A safety scanner hangs head down outside the rear left corner of a driverless forklift. This part holds it and takes the knocks meant for it. Positions are x from the tail and y to the left of the centre line, in mm.
- Scanner: 0.67 kg, base upward, window 72 in diameter about (77, 541). Three M5 threads, 12 deep, at (64, 497), (122, 546) and (64, 556).
- Frame: a steel skirt whose outside has corners (−53, 0) R1500, (74, 474) R130 and (155, 540) R130, then runs forward at y 540.
- Nothing may stand further out than y 650.
- It is the truck's widest point, so rack posts meet it first.
- 300 a year.

Because it is struck first, the shelf is a solid piece of S235 plate, 20 thick, cut to shape and welded to the skirt along its whole inner edge. That edge is the skirt's own line, so the joint needs no fitting.

The outer edge runs at y 580.5 and turns the corner with R45. It stays at least 3 outside the scanner's window all round, so a flat post touches steel and not the window. Ahead of x 192 the edge slants back in, to y 540 at x 358. A post that the truck brushes when it drives tail first is thus met at the rounded corner, and in the other direction by a slope that begins flush with the skirt. Ended at x 317, like the valance that hangs under it, the slant would leave a square step 10 high, and a post that slides along the skirt would catch on it. Running on in the same line, it leads the post past the valance's end too. Its last 15 lie on the side plate, which carries on the skirt's line from x 343; the butt weld between the two is ground flush first. The slant's thin tip is welded all round and ground smooth.

Three holes for M5 are countersunk from above. Screws of 30 reach 10 into the scanner's threads, and no heads stand up.

The part in build123d (millimetres):

```python
"""Left scanner shelf."""

import math
from build123d import *

UP = (0, 0, 1)
SIDES = (-1, 1)  # right, left


def tan(degrees):
    return math.tan(math.radians(degrees))


CLEAR = {3: 3.4, 4: 4.5, 5: 5.5, 6: 6.6, 8: 9, 10: 11, 12: 13.5, 16: 17.5, 20: 22}
SUNK_HEAD = {4: 8.96, 5: 11.2, 6: 13.44, 8: 17.92, 10: 22.4, 16: 33.6}
HALF_WIDTH = 540
WING_X = 1273
GUARD_Y, GUARD_REAR, GUARD_TAPER = 580.5, [(40, 240), (0, 440, 100)], ((192, 358), HALF_WIDTH)  # the rear scanners' guards set the truck's width; the slant runs out flush with the skirt
GUARD_CORNER = (45, 45)
SCANNER_SHELF_Z = 164
SCANNER_SHELF_T = 20
TAIL_ROWS = [(300, 0, 1500, 15, 74, 130, 155, 130), (500, 3, 1450, 14, 66, 110, 190, 150), (680, 7, 1300, 12, 58, 55, 232, 100), (860, 12, 1100, 11, 57, 35, 242, 50),
             (1040, 19, 1000, 10, 57, 30, 242, 30), (1200, 28, 1000, 10, 62, 30, 242, 30), (1380, 42, 1000, 10, 72, 30, 242, 30)]
SEAM_X = 493
SCANNER_AT = (77, HALF_WIDTH + 1)
SCANNER_TURN = 130
SCANNER_HOLES = [(-25, -38), (-25, 38), (20, 0)]
SCAN_PLANE = 63
FRONT_SCANNER_X = 1575
FRONT_SCAN_Z = 90
SCANNER_SEAT_Z = FRONT_SCAN_Z + SCAN_PLANE


def spots(place, points, z=0):
    return [place * Pos(x, y, z) for x, y in points]


HERE = Location()
OVER = Rot(180, 0, 0)
SCANNERS = [*(Pos(SCANNER_AT[0], s * SCANNER_AT[1], SCANNER_SHELF_Z) * Rot(0, 0, s * SCANNER_TURN) * OVER for s in SIDES), Pos(FRONT_SCANNER_X, 0, SCANNER_SEAT_Z) * OVER]


def outline(*corners):
    """A sketch through corners (x, y) or (x, y, radius)."""
    points = [corner[:2] for corner in corners]
    clockwise = sum((b[0] - a[0]) * (b[1] + a[1]) for a, b in zip(points, points[1:] + points[:1])) > 0
    with BuildSketch() as sketch:
        Polygon(*(points[::-1] if clockwise else points), align=None)
        for x, y, radius in (corner for corner in corners if len(corner) == 3):
            fillet(sketch.vertices().sort_by_distance((x, y, 0))[0], radius)
    return sketch.sketch


def shifted(points, distance):
    """A polyline moved to its right."""
    points = [Vector(*p[:2]) for p in points]
    normals = [(q - p).normalized().cross(Vector(UP)) for p, q in zip(points, points[1:])]
    return [tuple(p + (m + n) * (distance / (1 + m.dot(n))))[:2] for p, m, n in zip(points, normals[:1] + normals, normals + normals[-1:])]


def turned(*section, places=(HERE,), mode=Mode.ADD):
    """Revolves a section of (diameter, z) or (diameter, z, radius) about the z axis of each place."""
    face = Plane.XZ * outline(*[(d / 2, *rest) for d, *rest in section])
    for place in places:
        revolve(place * face, Axis(place), mode=mode)


def countersunk(size, depth, places, sunk=0):
    head, hole = SUNK_HEAD[size] + 2 * sunk, CLEAR[size]
    turned((0, 0), (head, 0), (hole, (hole - head) / 2), (hole, -depth), (0, -depth), places=places, mode=Mode.SUBTRACT)


def tail_corners(section, inset, front, draft=0):
    """The tail in plan, from the right side round to the left: corners with their radii, moved in by inset."""
    _, tail, crown, angle, inner_x, inner_r, outer_x, outer_r = section
    apex = tail - crown * (1 / math.cos(math.radians(angle)) - 1)
    half = [(inner_x, (inner_x - apex) / tan(angle)), *((x, HALF_WIDTH + (x - SEAM_X) * tan(draft)) for x in (outer_x, front))]
    points = shifted([(x, -y) for x, y in half[::-1]] + [(apex, 0)] + half, inset)
    return [points[0], *((*p, r - inset) for p, r in zip(points[1:-1], (outer_r, inner_r, crown, inner_r, outer_r))), points[-1]]


def guard_plan():
    """The shelf in plan: what juts out from the skirt's left corner."""
    (knee, end), end_y = GUARD_TAPER
    with BuildSketch() as plan:
        add(outline(*GUARD_REAR, (GUARD_CORNER[0], GUARD_Y, GUARD_CORNER[1]), (knee, GUARD_Y), (end, end_y), (end, GUARD_REAR[0][1])))
        add(outline(*tail_corners(TAIL_ROWS[0], 0, WING_X)), mode=Mode.SUBTRACT)
    return plan.sketch


def screws_of(places, points):
    return [tuple(spot.position)[:2] for place in places for spot in spots(place, points)]


with BuildPart() as shelf:
    extrude(guard_plan(), SCANNER_SHELF_T, dir=UP)
    countersunk(5, SCANNER_SHELF_T, spots(HERE, screws_of(SCANNERS[1:2], SCANNER_HOLES), SCANNER_SHELF_T))

result = shelf.part
```
